The housing of a 30:1 strain wave reducer holds its fixed ring gear and output bearing. Heights are from the flange's motor side; 1,500 a year.

- Cup: 60 teeth, module 0.5, 25 degrees, shift −0.35, thinned 0.48 mm, tip 29.75 mm. It meshes from −1 mm up, sprung ±0.42 mm in radius, and enters from the output end. Flank play about 0.01 mm.
- Bearing: 36 mm outside, from 17.5 to 25.5 mm.
- Lock ring: M37.5 × 0.5, from 27.5 to 30.9 mm; 35.8 mm nose below.
- Cover: 32.98 mm, from −3.5 to −1.5 mm.
- Adapter: 36 mm register, 3.6 mm deep; M4 × 12 screws with 1.2 mm washers at 45 and 225 degrees on a 50 mm circle, 5.6 mm of thread; 2 mm dowel at (18.3, 11.8), 3.5 mm high; O-ring 37 × 1.
- Link: 40 mm H7 bore; M4 screws at 135 and 315 degrees, same circle.
- Loads at 32 mm: 6 N m torque, 200 N sideways, 150 N down, 6 N m tilt.
- Motor outline: 42 mm square.

Teeth, bearing, cover and thread share one axis, so all their seats are turned in one chucking. 7075 keeps the piece light. The square is milled; 62 teeth are broached and hard anodised against wear, and the rest is clear anodised.

The ring's tips lie on 29.5 mm. The cup then engages 0.55 mm on its long axis and clears 0.3 mm on the short one. The teeth are 5 mm wide and sit within spigot and flange, backed by at least 2.5 mm of metal.

Above them the bore opens to 32 mm, since the sprung cup measures 30.6 mm. The step to 36 mm carries the bearing. The wall is 1.9 mm there and 1.05 mm at the undercut below the lock thread.

The flange is 6.3 mm thick, which leaves 12 − 1.2 − 6.3 = 4.5 mm of screw in the adapter. A 40 mm pilot, 2.4 mm high, centres the link; above it the barrel drops to 39.8 mm. The O-ring's groove is 0.75 mm deep and squeezes it by a quarter.

The part in CadQuery (millimetres):

```python
"""Housing."""

import math
import cadquery as cq

EDGE = 0.2  # broken edges
LEAD = 0.3  # lead-in of seats and pilots
SINK = 0.1  # countersink beyond a thread
MOUNT_PLAY = 0.06  # of the spigot in the adapter's register, on the diameter
DRILL_POINT = 140
SIDE = 42
CORNER_D = 55.5
CORNER_PCD, CORNER_M, CORNER_HOLE_D = 50, 4, 4.3
SCREWED_CORNERS = (45, 225)  # these join housing and adapter
FREE_CORNERS = (135, 315)  # these mount the gearhead
ADAPTER_H = 11.5
REGISTER_D = 36
DOWEL_SLIP_D = 2.05
DOWEL_SLIP_DEPTH = 4.2
CASE_DOWEL = (18.3, 11.8)
FLANGE_H = 6.3
PILOT_D, PILOT_H = 40, 2.4  # h7, centres the gearhead in its link
BARREL_D, HOUSING_H = 39.8, 31
SPIGOT_D, SPIGOT_H = REGISTER_D - MOUNT_PLAY, 3.5
COVER_SEAT_D, COVER_H = 33, 2
GROOVE_D, GROOVE_W, GROOVE_DEPTH = 38.1, 1.5, 0.75
SHOULDER_D = 32  # lets the sprung cup pass
MOUTH_DEPTH, UNDERCUT_D, UNDERCUT_W = 4.4, 37.7, 1.5
RING_TEETH = 62
RING_TIP_D, RING_FACE = 29.5, 5  # the sprung cup's teeth engage 0.55 on the long axis, and clear 0.3 on the short one
RING_GAP = (RING_TIP_D, 0.88), (29.8, 0.655), (30.1, 0.485), (30.9, 0.2)
CUP_L = 17
CUP_INSET = 0.5
BEARING_D = 36
CAP_H = 1.5
LOCK_M = 37.5
HOUSING_Z = ADAPTER_H
CUP_Z = HOUSING_Z - SPIGOT_H + COVER_H + CUP_INSET
HUB_Z = CUP_Z + CUP_L + CAP_H
TEETH_FOOT = COVER_H - SPIGOT_H
TEETH_TOP = TEETH_FOOT + RING_FACE
SEAT_FLOOR = HUB_Z - HOUSING_Z
MOUTH_FLOOR = HOUSING_H - MOUTH_DEPTH
PILOT_TOP = FLANGE_H + PILOT_H
BARREL_FOOT = PILOT_TOP + (PILOT_D - BARREL_D) / 2


def polar(d, angle):
    """The point at that angle on a circle of diameter d."""
    return d / 2 * math.cos(math.radians(angle)), d / 2 * math.sin(math.radians(angle))


SCREWED_HOLES = [polar(CORNER_PCD, a) for a in SCREWED_CORNERS]
MOUNT_HOLES = [polar(CORNER_PCD, a) for a in FREE_CORNERS]


def turned(*corners):
    """A turned piece, from (diameter, z) corners."""
    return (
        cq.Workplane("XZ")
        .polyline([(d / 2, z) for d, z in corners])
        .close()
        .revolve(360, (0, 0, 0), (0, 1, 0))
    )


def point_of(d):
    """The length of a drill's point."""
    return d / 2 / math.tan(math.radians(DRILL_POINT / 2))


def drilled(d, depth):
    """A blind hole up from z = 0, with its lead-in and drill point."""
    return turned((0, 0), (d + 2 * LEAD, 0), (d, LEAD), (d, depth), (0, depth + point_of(d)))


def ring_teeth():
    """The outline of the ring gear's bore: straight flanks with relieved tips, a gap on +x."""
    corners = [(d, -width) for d, width in RING_GAP] + list(reversed(RING_GAP))
    return [polar(d, k * 360 / RING_TEETH + math.degrees(width / d)) for k in range(RING_TEETH) for d, width in corners]


flange = (
    cq.Workplane("XY")
    .rect(SIDE, SIDE)
    .extrude(FLANGE_H)
    .intersect(cq.Workplane("XY").circle(CORNER_D / 2).extrude(FLANGE_H))
    .faces("|Z")
    .edges()
    .chamfer(EDGE)
)

barrel = turned(
    (0, -SPIGOT_H),
    (SPIGOT_D - 2 * LEAD, -SPIGOT_H),
    (SPIGOT_D, -SPIGOT_H + LEAD),
    (SPIGOT_D, FLANGE_H),
    (PILOT_D, FLANGE_H),
    (PILOT_D, PILOT_TOP),
    (BARREL_D, BARREL_FOOT),
    (BARREL_D, HOUSING_H - EDGE),
    (BARREL_D - 2 * EDGE, HOUSING_H),
    (0, HOUSING_H),
)

# Cover seat, ring gear blank, room for the cup, bearing seat (H7), and the lock ring's thread with its undercut
bore = turned(
    (0, -SPIGOT_H),
    (COVER_SEAT_D + 2 * LEAD, -SPIGOT_H),
    (COVER_SEAT_D, -SPIGOT_H + LEAD),
    (COVER_SEAT_D, TEETH_FOOT),
    (RING_TIP_D, TEETH_FOOT),
    (RING_TIP_D, TEETH_TOP - LEAD),
    (RING_TIP_D + 2 * LEAD, TEETH_TOP),
    (SHOULDER_D, TEETH_TOP),
    (SHOULDER_D, SEAT_FLOOR),
    (BEARING_D, SEAT_FLOOR),
    (BEARING_D, MOUTH_FLOOR - LEAD),
    (BEARING_D + 2 * LEAD, MOUTH_FLOOR),
    (UNDERCUT_D, MOUTH_FLOOR),
    (UNDERCUT_D, MOUTH_FLOOR + UNDERCUT_W),
    (LOCK_M, MOUTH_FLOOR + UNDERCUT_W),
    (LOCK_M, HOUSING_H - EDGE),
    (LOCK_M + 2 * EDGE, HOUSING_H),
    (0, HOUSING_H),
)

# The circular spline is cut in the housing itself, as is usual at this size, and hard anodised to 400 HV
teeth = cq.Workplane("XY", origin=(0, 0, TEETH_FOOT)).polyline(ring_teeth()).close().extrude(RING_FACE)

groove = (
    cq.Workplane("XY")
    .circle((GROOVE_D + GROOVE_W) / 2)
    .circle((GROOVE_D - GROOVE_W) / 2)
    .extrude(GROOVE_DEPTH)
)

result = (
    flange.union(barrel)
    .cut(bore)
    .cut(teeth)
    .cut(groove)
    .copyWorkplane(cq.Workplane("XY", origin=(0, 0, FLANGE_H)))
    .pushPoints(SCREWED_HOLES)
    .hole(CORNER_HOLE_D)
    .pushPoints(MOUNT_HOLES)
    .cskHole(CORNER_M, CORNER_M + 2 * SINK, 90)
    .cut(drilled(DOWEL_SLIP_D, DOWEL_SLIP_DEPTH).translate((*CASE_DOWEL, 0)))
)
```
